Something has to tie the robot's two side frames together at the top and carry the cap with its touchscreen. Guests lean on that cap: 300 N, possibly all on one side.

Heights are from the floor; x from the middle, y rearward.

- Side frames: top faces at 950, from x ±150 to ±175.5, M4 threads at (±160, −165/0/165).
- Cap: its ribs stand at 952. Two run along x ±122 from y −195 to 185; two cross between them at y −83 and 73; short ones run along x ±45 to both ends. Its screws come from below at (±188, −130/150), 4.2 mm.
- Front frame of the cargo bays: inner face at y −219, 3 mm thick, M3 screws from the front at (±100, height 941).

The screen's body ends at about 972, above the ribs' feet; its cables and the camera's pass down through the middle. Quantity: 3,000 a year.

The cap's ribs stand 2 mm above the frames, so the plate is 2 mm sheet. I use DC01 steel, laser cut, with one bend, zinc plated.

The middle is open, 228 × 330 mm, for the cables of screen and camera. The edge of this window lies 8 mm inside the long ribs, so they stand on metal along their whole length, and the short ribs end on the front and rear bands.

Leaning loads bend the strip between rib and frame, 150 − 122 = 28 mm. With all 300 N on one side, 300 × 28 = 8,400 N mm over 330 mm of length gives 38 MPa, well below yield.

At the front the sheet turns down 18 mm in a flange 250 mm wide. It stiffens the front band and holds two M3 clinch nuts for the cargo frame. Six 4.5 mm holes meet the side frames. The corners reach out to x ±197 to take the cap's screws.

CAD program (CadQuery, mm):

```python
"""Top plate. Ties the side frames, bears the cap's ribs and holds the top of the bezel, the cargo bays' front frame.
z = 0 is the plate's underside, 950 above the floor."""

import cadquery as cq

SIDES = (1, -1)  # right, left
WALL = 3
CLEAR = {3: 3.4, 4: 4.5, 5: 5.5, 6: 6.6, 8: 9}  # clearance holes
CLINCH = {3: (4.2, 6.3, 1.5), 4: (5.4, 7.9, 2), 5: (6.4, 8.7, 2)}  # self-clinching nuts: shank, body, height
NUT_HOLE = {size: nut[0] for size, nut in CLINCH.items()}
COLUMN_L = 490
BEZEL_INSET = 23
BEZEL_SCREW_X = 100
CAP_SCREWS = [(s * 188, y) for s in SIDES for y in (-130, 150)]
CAP_RIB_X = (45, 122)
SHEET_T = 2
PILLAR_X = 160
FRAME_TOP = 950
TOP_SCREWS = [(s * PILLAR_X, y) for s in SIDES for y in (-165, 0, 165)]
MOUTH_Y = BEZEL_INSET + WALL - COLUMN_L / 2
BAYS = {"lower": (294, 270), "upper": (669, 255)}  # shelf height at the mouth, clear height
APRON_W, APRON_H, APRON_SCREW = 250, 18, 11  # the front flanges of shelves and top plate take the bezel's screws


def front(y):
    """Seen from the front: x across, z up; its normal is -y."""
    return cq.Workplane("XZ", origin=(0, y, 0))


def lowered(points, z):
    return [(u, v - z) for u, v in points]


BEZEL_SCREWS = [(s * BEZEL_SCREW_X, z - APRON_SCREW) for z in (*(shelf for shelf, clear in BAYS.values()), FRAME_TOP + SHEET_T) for s in SIDES]

t, y = SHEET_T, MOUTH_Y + SHEET_T / 2
half = [(APRON_W / 2, y + 6), (197, -170), (197, 190)]

plate = (
    cq.Workplane("XY")
    .polyline(half + [(-u, v) for u, v in half[::-1]])
    .close()
    .extrude(t)
    .edges("|Z")
    .edges("<X or >X")
    .fillet(15)
)
window = cq.Workplane("XY").rect(2 * CAP_RIB_X[1] - 16, 330).extrude(t).edges("|Z").fillet(20)
notches = (
    cq.Workplane("XY")
    .pushPoints([(s * 200, 10) for s in SIDES])
    .rect(50, 250)
    .extrude(t)
    .edges("|Z")
    .fillet(15)
)

# the bent front flange, inside radius t
apron = (
    cq.Workplane("YZ")
    .moveTo(y + 6, t)
    .lineTo(MOUTH_Y + 2 * t, t)
    .tangentArcPoint((-2 * t, -2 * t))
    .lineTo(MOUTH_Y, t - APRON_H)
    .lineTo(MOUTH_Y + t, t - APRON_H)
    .lineTo(MOUTH_Y + t, -t)
    .tangentArcPoint((t, t))
    .lineTo(y + 6, 0)
    .close()
    .extrude(APRON_W / 2, both=True)
)

screw_holes = cq.Workplane("XY").pushPoints(TOP_SCREWS + CAP_SCREWS).circle(CLEAR[4] / 2).extrude(t)
nut_holes = front(MOUTH_Y).pushPoints(lowered(BEZEL_SCREWS[-2:], FRAME_TOP)).circle(NUT_HOLE[3] / 2).extrude(-t)

result = plate.cut(window).cut(notches).union(apron).cut(screw_holes).cut(nut_holes)
```
